A robot's body is closed on top by an eight-sided cone of separate panels. This one is the rear side.

Datum: cone's axis and the top of the deck it stands on, in mm.

- Outer face: from 234 out and 8 up, to 58 out and 123 up. The joints with the neighbouring panels run from 96.9 either side at the foot to 58 at the head; cover strips hide gaps of a few millimetres.
- Deck: M3 threads 251 out, 63 either side. From 241 outward a cover's rim hangs 5 above the deck. Two props under it, 3 thick, stand on the deck 78 either side, from 246 outward. The cover goes on after the panel.
- Cap: underside 123 up; an M3 screw comes down through it 50 out, on the middle. Columns below it reach 41 out.
- Two clamp blocks already stand on the deck, 10° either side of the middle: 25 wide, 35 long, 40 high, inner ends 197 out. The panel is lowered straight over them.

It carries only itself. Two a year, indoors, in full view.

This is a visible skin without load, so I take 1.2 mm 5052, laser-cut and bent twice.

The face is a trapezoid, 196 mm wide at the foot and 114 mm at the head, about 222 mm along the slope. Its edges stay 1 mm back from the joints, which the cover strips hide.

The slope is atan(115/176) = 33°. A foot 144 mm wide bends by that angle to lie on the deck, 4.5 mm clear of the rim's prop at each end, with two 3.6 mm holes; its low screw heads fit beneath the cover's rim. At the head, a flange 80 mm wide lies under the cap and takes a pressed-in M3 nut. It ends about 45 mm from the axis, clear of the columns.

The clamp blocks come up through the face. Each window is the block's outline, with 1 mm at the sides and 1.5 mm at the ends, projected straight up on to the slope. So the panel drops over both blocks without tilting.

The model, in build123d:

```python
"""Rear panel, its face lying flat: x across, y up the slope from where the outer face is 234 out and 8 up, z = 0 on the underside."""

import math
from build123d import *

PLATE = 3
SKIN = 1.2
WIDE = {3: 3.6, 4: 4.8}  # clearance holes, coarse series of ISO 273, for bent and printed pieces
CLINCH = {3: (4.2, 6.3, 1.5), 4: (5.4, 7.9, 2), 5: (6.4, 8.7, 2)}  # self-clinching nuts: shank, body, height
RING_COVERS = 8
UPPER_Z = 429
CONE_Z, CONE_H, CONE_BASE, CONE_TOP, CONE_GAP = 440, 115, 234, 58, 1
CONE_FOOT, CONE_FOOT_SCREWS, CONE_FOOT_AT = (144, 11.5), 126, 6.5
CONE_HEAD, CONE_HEAD_AT = (80, 12), 50
STRUT_ANGLES = (90, -90, 170, -170)
BLOCK_L = 35
BLOCK_W = 25
FOOT_R = 197
UPPER_TOP = UPPER_Z + PLATE
ONWARD = (Align.CENTER, Align.MIN)


def sin(a):
    return math.sin(math.radians(a))


def cos(a):
    return math.cos(math.radians(a))


def tan(a):
    return math.tan(math.radians(a))


def turned(x, y, a):
    return x * cos(a) - y * sin(a), x * sin(a) + y * cos(a)


def grid(size, at=(0, 0)):
    return [(at[0] + i * size[0] / 2, at[1] + j * size[1] / 2) for i in (-1, 1) for j in (-1, 1)]


def bend_radius(t):
    return 4 if t == PLATE else t


def bend(edge, width, angle, t):
    """An edge bend. edge lies on the sheet's underside with y pointing off it; gives the like plane of the flange beyond."""
    centre = edge.origin + edge.z_dir * (bend_radius(t) + t if angle > 0 else -bend_radius(t))
    with BuildSketch(Plane(edge.origin, edge.x_dir, -edge.y_dir), mode=Mode.PRIVATE) as section:
        Rectangle(width, t, align=ONWARD)
    revolve(section.sketch, Axis(centre, edge.x_dir * math.copysign(1, angle)), abs(angle))
    about = Axis((0, 0, 0), edge.x_dir)
    return Plane(centre + (edge.origin - centre).rotate(about, angle), edge.x_dir, edge.z_dir.rotate(about, angle))


def edge_at(x, y, way):
    """The edge of a flat sheet through x, y that looks along way."""
    return Plane((x, y, 0), (way[1], -way[0], 0), (0, 0, 1))


def flange(edge, width, length, angle, t, holes=(), corner=3):
    """A bend and a straight flange with round corners; holes are (along, out, diameter)."""
    plane = bend(edge, width, angle, t)
    with BuildSketch(plane, mode=Mode.PRIVATE) as leg:
        Rectangle(width, length, align=ONWARD)
        fillet(leg.vertices().group_by(Axis.Y)[-1], corner)
        for x, y, d in holes:
            with Locations((x, y)):
                Circle(d / 2, mode=Mode.SUBTRACT)
    extrude(leg.sketch, t, dir=plane.z_dir)
    return plane


RIGHT = (1, 0, 0)
CONE_HALF = CONE_BASE * tan(180 / RING_COVERS)


def slope(top):
    """Angle, length and outer face of a cone panel that rises to this distance from the axis."""
    angle = math.degrees(math.atan2(CONE_H, CONE_BASE - top))
    return angle, CONE_H / sin(angle), Plane((0, -CONE_BASE, CONE_Z), RIGHT, (0, -sin(angle), cos(angle)))


SIDE_SLOPE, SIDE_LENGTH, SIDE_PLANE = slope(CONE_TOP)


def foot_line(angle):
    """Where a panel's foot bend begins, up its slope."""
    return (UPPER_TOP + SKIN - CONE_Z) / sin(angle) + SKIN * tan(angle / 2)


def cone_foot(angle):
    flange(edge_at(0, foot_line(angle), (0, -1)), *CONE_FOOT, angle, SKIN, [(s * CONE_FOOT_SCREWS / 2, CONE_FOOT_AT, WIDE[3]) for s in (-1, 1)], 4)


struts = [a - 180 for a in STRUT_ANGLES[2:]]

low, high = foot_line(SIDE_SLOPE), SIDE_LENGTH - 2 * SKIN * tan(SIDE_SLOPE / 2)
half = lambda v: CONE_HALF + (CONE_TOP - CONE_HALF) * v / SIDE_LENGTH - CONE_GAP
with BuildPart() as part:
    with BuildSketch() as flat:
        Polygon((-half(low), low), (half(low), low), (half(high), high), (-half(high), high), align=None)
        for a in struts:
            plan = [turned(x, y, a) for x, y in grid((BLOCK_W + 2, BLOCK_L + 3), (0, -FOOT_R - BLOCK_L / 2))]
            Polygon(*[(x, (CONE_BASE + y) / cos(SIDE_SLOPE) - SKIN / 2 * tan(SIDE_SLOPE)) for x, y in (plan[k] for k in (0, 2, 3, 1))], align=None, mode=Mode.SUBTRACT)
        fillet(flat.vertices(), 1)
    extrude(amount=SKIN)
    cone_foot(SIDE_SLOPE)
    flange(edge_at(0, high, (0, 1)), *CONE_HEAD, -SIDE_SLOPE, SKIN, [(0, CONE_TOP - CONE_HEAD_AT - (SIDE_LENGTH - high), CLINCH[3][0])])

result = part.part
```
